Two T-slots in an aluminium beam need threads for the guide rails and for a bearing support. Measure from the beam's motor end; end plates close the slots at 0 and 402 mm.

Each slot has a mouth of 4.4 mm, lips 1.3 mm thick, and behind them room 8.8 mm wide and 4.6 mm deep. Along it come two M4 screws at 22.25 and 34.25 mm, then fourteen M3 screws at 25 mm pitch from 58.5 to 383.5 mm. Measured from the beam's face, the M4 screws reach 5.3 mm deep and the M3 screws 4.5 mm. When the motor stalls, an M4 screw is pulled with about 600 N.

The threads are to be in place before the end plates go on, and must be easy to find with the screws. 600 a year, dry indoor use.

Sixteen loose nuts in a closed slot would have to be fished to their places one by one. A single strip carries all the threads at the right pitch: once one screw has caught, the others line up.

It is 8 × 4 mm flat bar in S235, sawn to 386 mm, drilled, tapped and zinc plated. The width leaves 0.8 mm of play in the slot and bears on both lips. The thickness leaves 0.6 mm behind it, so it slides in freely.

The strip lies from 15 to 401 mm along the beam. Its M4 holes are therefore 7.25 and 19.25 mm from its end, and the M3 row starts at 43.5 mm. Less the lip, the M4 screws engage the full 4 mm and the M3 screws 3.2 mm. Over some 30 mm² of thread, 600 N makes 20 MPa, which mild steel bears easily.

The model, in FreeCAD:

```python
"""X nut strip: z = 0 is its end toward the motor, 15 mm from the beam's motor end, and y = 0 is the face against the lips."""

import FreeCAD as App
import Part
from FreeCAD import Vector

RAIL_PITCH = 25
X_RAIL_START, X_RAIL = 41, 360
STRIP_W, STRIP_T = 8, 4
X_STRIP_START = 15
X_STRIP = X_RAIL_START + X_RAIL - X_STRIP_START
SUPPORT_Z = 17
SUPPORT_L = 22.5
FOOT_HOLE_SPAN = 12


def pair(span, middle=0):
    return [middle - span / 2, middle + span / 2]


def rail_holes(length):
    count = length // RAIL_PITCH
    return [length / 2 + (k - (count - 1) / 2) * RAIL_PITCH for k in range(count)]


FOOT_HOLES_Z = pair(FOOT_HOLE_SPAN, SUPPORT_Z + SUPPORT_L / 2)
X_STRIP_HOLES = {3: [X_RAIL_START - X_STRIP_START + z for z in rail_holes(X_RAIL)], 4: [z - X_STRIP_START for z in FOOT_HOLES_Z]}
length = X_STRIP
holes = X_STRIP_HOLES

part = Part.makeBox(STRIP_W, STRIP_T, length, Vector(-STRIP_W / 2, -STRIP_T, 0))
for size, places in holes.items():
    for z in places:
        part = part.cut(Part.makeCylinder(size / 2, STRIP_T + 2, Vector(0, -STRIP_T - 1, z), Vector(0, 1, 0)))

result = part
Part.show(result)
```
